Behind this cover lie the mains parts of a small vacuum pump, whose cooling air passes through it; no 12 mm test finger may reach them, and drips and 70% ethanol wipes must stay out of the mains bay. Taking the shaft axis at the housing's rear seam as datum, the housing has a 2.5 mm wall, is 112 mm wide, 115 mm over its side bands (from 43.5 mm below to 67.5 mm above), and runs from 60 mm below to 84 mm above, with M3 holes 48 mm to each side at 47.5 mm below and 54.5 mm above, and a 3 mm square foam strip to be squeezed by a third along the top and down to 60 mm above. A snap-in mains inlet, centred 64 mm above, has a 47.1 x 27.1 mm body, a 51.5 x 31 mm flange 3 mm thick and latches 2.1 mm behind it, and passes on a 50 N plug pull; a capacitor stands 4.5 mm out of the seam, the bay just below the inlet is free for 10 mm inside the seam, and 10,000 covers are made yearly.

Mains parts sit right behind this cover, so I choose flame-retardant ABS. Posts, slots, visor and drip ledges all point along the shaft, and a mould without slides can form them.

The panel is 2 mm thick to suit the inlet's latches. Its inner face lies 6 mm from the seam and clears the capacitor by 1.5 mm. Twenty-two slots of 41 x 4 mm give about 35 cm² for air and keep the test finger out. Alone they wouldn't keep liquid out: the visor sheds its drips 28.5 mm off centre, above slots that reach 43.5 mm, and a wet wipe could wring into them. So each of the eleven rows has a drip ledge 0.5 mm above it, 92 mm long, 2 mm thick at the root and 4 mm out from the panel, with a level underside and a top that falls 0.8 mm outwards. Drips leave at its tip, clear of the slots below, and a 12 mm fingertip pushes a wipe only about 1 mm in between the tips. The lowest row has no ledge beneath it, though, so there a fingertip can still press a wipe against the slots' lower edge. Before the mould is made, a twelfth ledge must go in 8 mm below the lowest one, only 88 mm long so that it clears the screw holes. The ledges leave 6 mm between them, more than the slots' 4 mm, so they don't choke the air.

A gabled visor stands 3.5 mm further out than the inlet's flange and falls 1.2 mm to each side, so drips run off beside the inlet. The foam lies in a rebate 2 mm deep; the 1.2 mm land outside it meets the housing and sets the squeeze. At the side bands the housing's wall stands 1.5 mm further out, so the lowest 3.5 mm of a straight leg of foam would press on nothing. The rebate and the ledge behind it therefore step out there by 1.5 mm with the band, and I ask the foam's designer to cut the same step into each leg.

Only 8 mm of panel remains between the inlet's cut-out and the top slots. A rib 10 mm deep stiffens that strip against the plug's pull. The screw heads sit in posts that reach the seam, 2.5 mm from the housing, so tightening doesn't bend the panel. Ethanol on the stressed posts is to be tested.

The part in FreeCAD (millimetres):

```python
"""Rear cover. x runs outwards from the seam; z = 0 lies 68 mm below the shaft axis."""

import math

import FreeCAD as App
import Part
from FreeCAD import Vector

HALF_W, BOTTOM_Z, TOP_Z, CORNER_R = 56, 8, 152, 4
BAND, BAND_Z, BAND_RAMP = 1.5, (24.5, 135.5), 4  # the raised band along each side
DRAFT = 0.6
COVER_SCREWS = [(y, z) for y in (-48, 48) for z in (20.5, 122.5)]  # of the rear cover
AXIS_Z = 68
MAINS_Z, MAINS_CUT = 132, (47.5, 27.5)  # IEC 60320 C14 inlet with switch and fuse
REAR_COVER_T = 8
REAR_PANEL = 2
COVER_SEAT = 2.5
SEAM_SEAL, SEAM_LAND, SEAM_REBATE, SEAM_SEAL_Z = 3, 1.2, 2, 128  # foam, squeezed by a third
VISOR_L, VISOR_Y, VISOR_T = 6.5, 27, 1.5
DRIP_L, DRIP_REACH, DRIP_ROOT, DRIP_TIP = 92, 4, 2, 1.2  # the ledge over each row of air slots
X = Vector(1, 0, 0)


def corners(points):
    """Each (y, z) point with the directions of the sides into and out of it."""
    points = [Vector(0, y, z) for y, z in points]
    found = []
    for i, p in enumerate(points):
        into = (p - points[i - 1]).normalize()
        out = (points[(i + 1) % len(points)] - p).normalize()
        found.append((p, into, out))
    return found


def grown(points, amount):
    """A counterclockwise polygon with its sides moved outwards, corners kept sharp."""
    moved = []
    for p, into, out in corners(points):
        n1, n2 = X.cross(into), X.cross(out)
        q = p - (n1 + n2) * (amount / (1 + n1.dot(n2)))
        moved.append((q.y, q.z))
    return moved


def profile(x, points, radii):
    """A closed wire across the shaft at x, each corner rounded to its radius."""
    bends = []
    for (p, into, out), r in zip(corners(points), radii):
        p = p + X * x
        half = into.getAngle(out) / 2
        reach = r * math.tan(half)
        middle = p + (out - into).normalize() * (r / math.cos(half) - r)
        bends.append((p - into * reach, middle, p + out * reach))
    edges = []
    for i, (start, middle, end) in enumerate(bends):
        if radii[i]:
            edges.append(Part.Arc(start, middle, end).toShape())
        edges.append(Part.LineSegment(end, bends[(i + 1) % len(bends)][0]).toShape())
    return Part.Wire(edges)


def prism(x, points, radii, depth):
    return Part.Face(profile(x, points, radii)).extrude(X * depth)


def tapered(x, points, radii, depth, taper):
    """A prism from x that narrows along its depth."""
    inset = abs(depth) * math.tan(math.radians(taper))
    far_radii = []
    for (p, into, out), r in zip(corners(points), radii):
        if r:
            r += -inset if into.cross(out).x > 0 else inset
        far_radii.append(r)
    near = profile(x, points, radii)
    far = profile(x + depth, grown(points, -inset), far_radii)
    return Part.makeLoft([near, far], True, True)


def rectangle(y, z, width, height):
    """The corners of a rectangle centred on (y, z)."""
    w, h = width / 2, height / 2
    return [(y - w, z - h), (y + w, z - h), (y + w, z + h), (y - w, z + h)]


def slot(x, y, z, length, width, depth):
    r = width / 2
    s = length / 2 - r
    a, b = Vector(x, y - s, z - r), Vector(x, y + s, z - r)
    c, d = Vector(x, y + s, z + r), Vector(x, y - s, z + r)
    wire = Part.Wire([
        Part.LineSegment(a, b).toShape(),
        Part.Arc(b, Vector(x, y + s + r, z), c).toShape(),
        Part.LineSegment(c, d).toShape(),
        Part.Arc(d, Vector(x, y - s - r, z), a).toShape(),
    ])
    return Part.Face(wire).extrude(X * depth)


def cored(x, spots, d, depth, draft=1.5):
    """Tapered core pins, d across at x."""
    length = abs(depth)
    end_r = d / 2 - length * math.tan(math.radians(draft))
    direction = X if depth > 0 else -X
    return [Part.makeCone(d / 2, end_r, length, Vector(x, y, z), direction) for y, z in spots]


def case_outline(grow=0.0):
    low, high = BAND_Z
    side = [(HALF_W, BOTTOM_Z), (HALF_W, low), (HALF_W + BAND, low + BAND_RAMP), (HALF_W + BAND, high - BAND_RAMP), (HALF_W, high), (HALF_W, TOP_Z)]
    points = side + [(-y, z) for y, z in reversed(side)]
    if grow:
        points = grown(points, grow)
    return points, [CORNER_R + max(grow, -1)] * len(points)


def cover_blank(depth):
    points, radii = case_outline()
    blank = tapered(0, points, radii, depth, 1)
    outside = max(blank.Faces, key=lambda f: f.CenterOfMass.x)
    return blank.makeFillet(2.8, outside.Edges)


def cover_hollow(depth):
    points, radii = case_outline(-2.2)
    return tapered(0, points, radii, depth, 1)


def seam_band(inset, width):
    """A band along the top of the rear seam and down both sides, where it steps out with the raised band."""
    outer, inner = inset, inset + width
    y1, z1, r1 = HALF_W - outer, TOP_Z - outer, max(CORNER_R - outer, 1.5)
    y2, z2, r2 = HALF_W - inner, TOP_Z - inner, max(CORNER_R - inner, 1.5)
    high = BAND_Z[1]
    step = high - BAND_RAMP
    points = [
        (y1 + BAND, SEAM_SEAL_Z), (y1 + BAND, step), (y1, high), (y1, z1),
        (-y1, z1), (-y1, high), (-y1 - BAND, step), (-y1 - BAND, SEAM_SEAL_Z),
        (-y2 - BAND, SEAM_SEAL_Z), (-y2 - BAND, step), (-y2, high), (-y2, z2),
        (y2, z2), (y2, high), (y2 + BAND, step), (y2 + BAND, SEAM_SEAL_Z),
    ]
    return points, [0, 0, 0, r1, r1, 0, 0, 0, 0, 0, 0, r2, r2, 0, 0, 0]


def drip_ledge(z):
    """A ledge out from the panel, its underside level at z and its top falling outwards."""
    root, panel, tip = REAR_COVER_T - 1, REAR_COVER_T, REAR_COVER_T + DRIP_REACH
    section = [(root, z), (tip, z), (tip, z + DRIP_TIP), (panel, z + DRIP_ROOT), (root, z + DRIP_ROOT), (root, z)]
    wire = Part.makePolygon([Vector(x, DRIP_L / 2, height) for x, height in section])
    return Part.Face(wire).extrude(Vector(0, -DRIP_L, 0))


back, eave, sill = REAR_COVER_T - REAR_PANEL, MAINS_Z + 16, MAINS_Z - 15
cover = cover_blank(REAR_COVER_T).cut(cover_hollow(back))

# a ledge and a rebate for the seam's seal
points, radii = seam_band(SEAM_LAND, SEAM_SEAL - 0.8)
cover = cover.fuse(tapered(back, points, radii, SEAM_REBATE - back, 1)).removeSplitter()
points, radii = seam_band(SEAM_LAND, SEAM_SEAL)
cover = cover.cut(prism(0, points, radii, SEAM_REBATE)).removeSplitter()

cover = cover.multiFuse(cored(back, COVER_SCREWS, 9.2, -back, 1)).removeSplitter()
cover = cover.cut(cored(REAR_COVER_T, COVER_SCREWS, 6.4, COVER_SEAT - REAR_COVER_T, 1))
cover = cover.cut(cored(COVER_SEAT, COVER_SCREWS, 3.5, -COVER_SEAT, 1))

# a gabled visor sheds drips to both sides of the mains inlet
visor = [
    (0, eave + 1.2), (VISOR_Y, eave), (VISOR_Y, sill), (VISOR_Y + VISOR_T, sill), (VISOR_Y + VISOR_T, eave + VISOR_T),
    (0, eave + 1.2 + VISOR_T),
    (-VISOR_Y - VISOR_T, eave + VISOR_T), (-VISOR_Y - VISOR_T, sill), (-VISOR_Y, sill), (-VISOR_Y, eave),
]
cover = cover.fuse(tapered(back, visor, [0] * len(visor), REAR_PANEL + VISOR_L, DRAFT)).removeSplitter()

# a rib takes the pull of the plug
rib = rectangle(0, MAINS_Z - MAINS_CUT[1] / 2 - 4, 2 * HALF_W - 6, 1.4)
cover = cover.fuse(tapered(back, rib, [0] * 4, -10, DRAFT)).removeSplitter()

# a ledge 0.5 mm above each row of air slots throws drips clear and holds wet wipes off
cover = cover.multiFuse([drip_ledge(AXIS_Z + 8 * i + 2.5) for i in range(-5, 6)]).removeSplitter()

# air slots and the mains inlet's cut-out
openings = [slot(REAR_COVER_T, y, AXIS_Z + 8 * i, 41, 4, -REAR_PANEL) for y in (-23, 23) for i in range(-5, 6)]
openings.append(prism(REAR_COVER_T, rectangle(0, MAINS_Z, *MAINS_CUT), [1.5] * 4, -REAR_PANEL))
cover = cover.cut(openings)

result = cover.removeSplitter()
Part.show(result)
```
